Pull and bending on a 35 mm² cable must be taken by its 11 to 12 mm jacket before they reach the crimp, in a plug built 100,000 times a year. Counting from the end face of the plug's neck, a ring 12 to 15.4 mm across that the part can bear on, the 11.5 mm crimp barrel reaches out to 15 mm, and the surrounding nut's bore narrows from 15.3 to 14.9 mm. A cone ring in that nut, 14 mm at its mouth and closing at 30° to the axis down to 12.6 mm, stands at 18.6 mm before the last turn and moves to 17.1 mm when the nut is tight.

The nut's last 1.5 mm can do the clamping if a collet turns it into inward movement: 1.5 × tan 30° = 0.87 mm a side, plus 0.05 mm already taken up. The sleeve stands on the neck, passes over the crimp barrel with a bore of 13 mm or more, and ends in eight fingers 10 mm long.

The teeth at their tips start at Ø12.2, so the thickest jacket slides through, and close to about Ø10.4. That bites 0.3 mm into the thinnest jacket. The eight gaps of 1.2 mm add up to 9.6 mm round the tip, more than the 5.8 mm that closing uses.

Each finger is 0.9 mm thick, and its curve puts its inner edges 0.66 mm from the neutral axis. The tight cone bears on the bevel's edge, 8.8 mm from the finger's root, so the strain is about 3 × 0.66 × 0.92 / 8.8² = 2.4%. Unfilled nylon, which yields at about 4% when dry, takes that. The outside is bevelled at 30° to match the cone, and the mould's cavity forms the gaps.

CAD program (CadQuery, mm):

```python
"""Clamp sleeve. A collet: the cone ring closes its fingers, and their teeth bite the jacket."""

from math import radians, tan
import cadquery as cq

DRAFT = 0.6
SLOPE = tan(radians(DRAFT))
PLAY = 0.1  # on the diameter; the cone already closes the tips by this much as sold
ELBOW_L = 21.5
THREAD_PITCH = 1.5
NECK_L = 10
NUT_L = 35.5
OUTLET_L = 1.6
SEAT_L = 4.8
SEAT_Z = NUT_L - OUTLET_L - SEAT_L
NUT_GAP = THREAD_PITCH  # as sold, without a cable; the last turn closes the fingers
NUT_X = ELBOW_L + NUT_GAP
CLAMP_D, CLAMP_BORE, FINGERS, FINGER_L, FINGER_GAP = 15.15, 13, 8, 10, 1.2
TOOTH_BORE, TOOTH_L, TOOTH_LAND, FINGER_END = 12.2, 1.3, 0.4, 13.4
CONE_ANGLE, CONE_MOUTH, CONE_BORE, CONE_L = 30, 14, 12.6, 2
CONE_SLOPE = tan(radians(CONE_ANGLE))
CONE_X = NUT_X + SEAT_Z - CONE_L
CLAMP_L = CONE_X + (CONE_MOUTH - FINGER_END + PLAY) / 2 / CONE_SLOPE - ELBOW_L - NECK_L


def turned(*outline):
    """A solid about z from (diameter, z) corners."""
    return (
        cq.Workplane("XZ")
        .polyline([(d / 2, z) for d, z in outline])
        .close()
        .revolve(360, (0, 0, 0), (0, 1, 0))
    )


def drafted(d, length):
    """The diameter that d opens to over a length of draft."""
    return d + 2 * length * SLOPE


crest, tooth = CLAMP_L - (drafted(CLAMP_D, -CLAMP_L) - FINGER_END) / 2 / CONE_SLOPE, CLAMP_L - TOOTH_L
sleeve = (
    turned((drafted(CLAMP_BORE, tooth), 0), (CLAMP_D, 0), (drafted(CLAMP_D, -crest), crest), (FINGER_END, CLAMP_L), (CONE_BORE, CLAMP_L),
           (TOOTH_BORE, tooth + TOOTH_LAND), (TOOTH_BORE, tooth), (CLAMP_BORE, tooth))
    .copyWorkplane(cq.Workplane("XY", origin=(0, 0, CLAMP_L)))
    .polarArray(CLAMP_BORE / 2, 0, 360, FINGERS)
    .rect(4, FINGER_GAP)
    .cutBlind(-FINGER_L, taper=DRAFT)
)

result = sleeve
```
